- Window for a status light, low on the nose of a pool robot; it should be seen from the poolside.
- Datum: the middle of a slot in the nose.
- The slot is 50.2 long, 6.7 high in the middle and 4.7 at the ends, with curved long edges.
- The wall there is 3.4 thick, almost flat across, and leans back about 6° toward the top.
- Behind it goes a potted LED strip, 50 × 8 × 5, 12 V and 0.5 W, with a flat face.
- Water on both sides, to 5 m deep; sun; brushes against pool walls.
- It must not push out or fall in.
- 60,000 a year.

Polycarbonate is clear and takes knocks, which matters on a nose that meets walls. Sun yellows the plain grade and makes it brittle, so the lens needs a UV-stabilised one. The lens follows the slot's curved outline with a little play, and stands 0.3 mm proud of the skin.

It goes in from behind. A flange of 60 × 11 mm laps the slot all round, so the lens can't leave outward, and gives the glue a broad, hidden face. Its front follows the wall's lean; its back is flat and upright for the LED strip.

A recess in the back, 46 × 2.6 and 2 mm deep, thins the lens to about 4 mm in front of the LEDs. The strip's flat face closes it, and nothing stands in it.

The lens lies in a polished cavity, and the core forms flange and recess. The gate is on the flange's end, where the wall hides it.

The part in CadQuery (millimetres):

```python
"""Light bar, drawn where it sits in the robot: x across, y to the rear, z up.

The slot's middle is at x = 0, z = 108.5, and the nose's skin there at y = -44.6."""

from math import radians, tan
import cadquery as cq

RISE = tan(radians(17))
GROOVE_0 = 153.5
GROOVE_PITCH = 7.4
WALL_ROWS = [(-15, -55, 347, 183, 145, 0.87), (-7, -47, 337, 176, 125, 0.86), (0, -41, 325, 169, 108, 0.83), (3, -37, 301, 163, 104, 0.8), (7, -31, 273, 153, 100, 0.76), (12, -25, 264, 143, 96, 0.76), (19, -23, 250, 128, 90, 0.76)]
WALL = 3.4
LIGHT_Z, LIGHT_HALF, LIGHT_HIGH, LIGHT_BACK = 108.5, 25, 6.5, -39


def quarters(row, inset=0.0):
    """Poles of the front and rear quarter of the ring at one row of the table."""
    k, front, rear, half, wide, full = row
    front, rear, half = front + 1.05 * inset, rear - 1.1 * inset, half - inset
    ahead, behind = wide - front, rear - wide
    fore = [(0, front), (0.7 * half, front), (half, front + 0.05 * ahead), (half, front + 0.42 * ahead), (half, wide)]
    aft = [(half, wide), (half, rear - 0.45 * behind), (full * half, rear - 0.03 * behind), ((full + 0.14) * half, rear - 0.014 * half), (0, rear)]
    return [[(x, y, GROOVE_0 + GROOVE_PITCH * k + RISE * y) for x, y in poles] for poles in (fore, aft)]


def ring(row, inset=0.0):
    left = quarters(row, inset)
    right = [[(-x, y, z) for x, y, z in poles[::-1]] for poles in left[::-1]]
    return cq.Wire.assembleEdges([cq.Edge.makeBezier([cq.Vector(*p) for p in poles]) for poles in left + right])


def wall(inset=0.0):
    """All that lies inside the side wall, less the inset."""
    return cq.Workplane(obj=cq.Solid.makeLoft([ring(row, inset) for row in WALL_ROWS], True))


def light_outline(y, grow=0.0):
    half, end, mid = LIGHT_HALF + grow, LIGHT_HIGH / 2 - 1 + grow, LIGHT_HIGH / 2 + grow
    return (
        cq.Workplane(cq.Plane(origin=(0, y, LIGHT_Z), xDir=(-1, 0, 0), normal=(0, 1, 0)))
        .moveTo(-half, -end)
        .threePointArc((0, -mid), (half, -end))
        .lineTo(half, end)
        .threePointArc((0, mid), (-half, end))
        .close()
        .val()
    )


def box(width, y0, y1, height):
    """A block from y0 to y1, centred on the slot."""
    return cq.Workplane(origin=(0, y0, LIGHT_Z)).box(width, y1 - y0, height, centered=(True, False, True))


lens = cq.Workplane(obj=cq.Solid.makeLoft([light_outline(-52, -0.13), light_outline(-38, 0.05)], True)).intersect(wall(-0.3))
flange = box(2 * (LIGHT_HALF + 5), -50, -38, 11).intersect(wall(WALL + 0.08))  # flange inside the nose

result = (
    lens.union(flange)
    .cut(box(80, LIGHT_BACK, 0, 40))
    .cut(box(2 * (LIGHT_HALF - 2), LIGHT_BACK - 2, 0, 2.6))
)
```
